We need the frame of a camera mount that hangs over car windows or boards up to 30 mm. Measure from the fixed gripping face, underside and mid-width.

Two M8 x 1 clamping screws press square to that face, 1100 N each, 15 mm up and 35 mm either side of the middle. Their 21 mm discs and all rubber fill 7.5 mm of the gap. Their 30 mm knobs' hubs close to 53 mm from the face.

Behind the face, a platform carries 50 N on a captive 1/4-20 screw 66.5 mm away: 15.9 mm long, 11 mm 90° head flush underneath, end 4.5 mm proud. Its split washer, 8.2 x 0.8 mm (9.35 mm sprung open), sits 9.1 to 9.9 mm up. A 1/4-20 set screw goes 76 mm away.

Glued 2 mm pads cover the gap's face, top and part of the underside. Outdoors, 600 a year.

Everything but the holes can share one section, so I extrude it in 6063-T6 and saw it 100 mm wide, the knobs' span. At 600 a year a die pays where a casting tool doesn't.

The channel is 44.5 mm wide, which leaves 37 mm for the board, and 32 mm deep, which clears the discs and the top pad. Its roof is 8 mm thick: 2200 N x 21 mm / 1067 mm³ gives 43 MPa, against a yield near 160 MPa. The screw wall grows from 6 mm at the lip to 8 mm, one thread diameter, and ends 0.5 mm short of the hubs.

The platform is 11.4 mm thick, because 15.9 less 4.5 mm must be buried. The camera screw turns in a 6.6 mm hole, under a pocket 9.5 mm wide and 2.8 mm deep that admits the sprung washer. The set screw's hole is tapped through. I anodise it with threads masked.

CAD program (CadQuery, mm):

```python
"""Body: underside at y = 0, mid-width at x = 0. z runs from the platform's free edge, so the fixed gripping face is at z = 96.5."""

import cadquery as cq

WIDTH = 100
PLATE_L = 96.5
CHANNEL_W = 44.5
CHANNEL_DEPTH = 32
WALL_EDGE_T = 6
WALL_T, WALL_BEVEL = 8, 8  # the screw wall thickens outward to one diameter of thread
ROOF_T = 8
JAW_T = 8
PLATE_T = 11.4  # the head screw stands 4.5 proud of it, as ISO 1222 asks
CHANNEL_R = 2
BACK_R = 4  # corners on the top side
EDGE_R = 0.8
EDGE_BREAK = 0.4
WALL_Z = PLATE_L + CHANNEL_W
BODY_L = WALL_Z + WALL_T
BODY_DEPTH = CHANNEL_DEPTH + ROOF_T
SECTION = [  # y, z, corner radius
    (0, 0, EDGE_R),
    (PLATE_T, 0, EDGE_R),
    (PLATE_T, PLATE_L - JAW_T, BACK_R),
    (BODY_DEPTH, PLATE_L - JAW_T, BACK_R),
    (BODY_DEPTH, BODY_L, BACK_R),
    (WALL_BEVEL, BODY_L, BACK_R),
    (0, WALL_Z + WALL_EDGE_T, EDGE_R),
    (0, WALL_Z, EDGE_R),
    (CHANNEL_DEPTH, WALL_Z, CHANNEL_R),
    (CHANNEL_DEPTH, PLATE_L, CHANNEL_R),
    (0, PLATE_L, EDGE_R),
]
SPINDLE_X = 35
SPINDLE_Y = 15
STUD_Z = 30
SPARE_Z = 20.5
MOUTH = 0.2  # how far a hole's chamfer stands outside it
CLEARANCE_D = 6.6  # the head screw turns freely in it
POCKET_D, POCKET_DEPTH = 9.5, 2.8  # for the retaining washer
TRIPOD_D = 6.35
HEAD_D, HEAD_LAND = 11, 0.2
COUNTERSINK_D = HEAD_D + 2 * HEAD_LAND
THREAD_D = 8

body = (
    cq.Workplane("YZ")
    .polyline([(y, z) for y, z, _ in SECTION])
    .close()
    .extrude(WIDTH / 2, both=True)
)
for y, z, radius in SECTION:
    body = body.edges(cq.selectors.NearestToPointSelector((0, y, z))).fillet(radius)
body = body.faces("<X or >X").edges().chamfer(EDGE_BREAK)

top = cq.Workplane("XY", origin=(0, 0, BODY_L))
front = cq.Workplane("XZ")
back = cq.Workplane("ZX", origin=(0, PLATE_T, 0))

body = (
    body.copyWorkplane(top)
    .pushPoints([(-SPINDLE_X, SPINDLE_Y), (SPINDLE_X, SPINDLE_Y)])
    .cskHole(THREAD_D, THREAD_D + 2 * MOUTH, 90, depth=WALL_T)
)
body = (
    body.copyWorkplane(front)
    .pushPoints([(0, STUD_Z)])
    .cskHole(CLEARANCE_D, COUNTERSINK_D, 90, depth=PLATE_T)
)
body = (  # tapped 1/4-20 UNC for a set screw that locks a tripod head, thread size
    body.copyWorkplane(front)
    .pushPoints([(0, SPARE_Z)])
    .cskHole(TRIPOD_D, TRIPOD_D + 2 * MOUTH, 90, depth=PLATE_T)
)
body = (
    body.copyWorkplane(back)
    .pushPoints([(STUD_Z, 0)])
    .cskHole(POCKET_D, POCKET_D + 2 * MOUTH, 90, depth=POCKET_DEPTH)
)
body = (
    body.copyWorkplane(back)
    .pushPoints([(SPARE_Z, 0)])
    .cskHole(TRIPOD_D, TRIPOD_D + 2 * MOUTH, 90, depth=PLATE_T)
)

result = body
```
